Two brake wires leave a motor frame through one hole and re-enter it through another, under a small hollow cover. The joint between cover and frame must keep out dust, oil mist and water jets (IP65).

From the centre of the cover's foot, x along the motor:
- cover foot 31.2 × 25.6 mm, corner radius 0.6, outer wall 2.2 mm;
- frame holes of 9 mm at x = −8 (a plug passes) and 7 mm at x = +8;
- M3 screws at x = −1.2, y = ±8.1;
- the cover is hollow between the two frame holes, over a width of 9 mm;
- the closed joint is 0.4 mm thick, on a flat painted frame.

The yearly need is 12,000.

The seal is flat and sees oil, so it is cut from 0.5 mm nitrile sheet on a steel-rule die. Closing to 0.4 mm squeezes it by 20%.

The outline follows the cover's foot. Inside, the two frame holes become one opening: a slot 6.8 mm wide with a 9 mm circle at the plug's end. A bridge between the holes would lie under the hollow of the cover, where nothing clamps it, and could lift into the wires.

The screw holes are 3.2 mm. They leave at least 3.1 mm of rubber to the slot and to the outer edge, so the strip doesn't tear when it is lifted from the die or laid in place.

CAD program (OpenSCAD, mm):

```openscad
// Lead cover gasket.

$fn = 96;

GASKET_T = 0.5;
GASKET_HOLE = 3.2;
LEAD_L = 31.2;
LEAD_W = 25.6;
LEAD_SCREW_X = -1.2;
LEAD_SCREW_Y = 8.1;
LEAD_HOLE_D = 7;
PLUG_HOLE_D = 9;
LEAD_HOLE_X = 8;
CORNER_R = 0.6;

module rounded_rectangle(l, w, r) {
    offset(r = r)
        square([l - 2 * r, w - 2 * r], center = true);
}

module slot(spacing, d) {
    hull()
        for (i = [-1, 1])
            translate([i * spacing / 2, 0])
                circle(d = d);
}

linear_extrude(height = GASKET_T)
    difference() {
        rounded_rectangle(LEAD_L, LEAD_W, CORNER_R);
        slot(2 * LEAD_HOLE_X, LEAD_HOLE_D - 0.2);
        translate([-LEAD_HOLE_X, 0])
            circle(d = PLUG_HOLE_D);
        for (j = [1, -1])
            translate([LEAD_SCREW_X, j * LEAD_SCREW_Y])
                circle(d = GASKET_HOLE);
    }
```
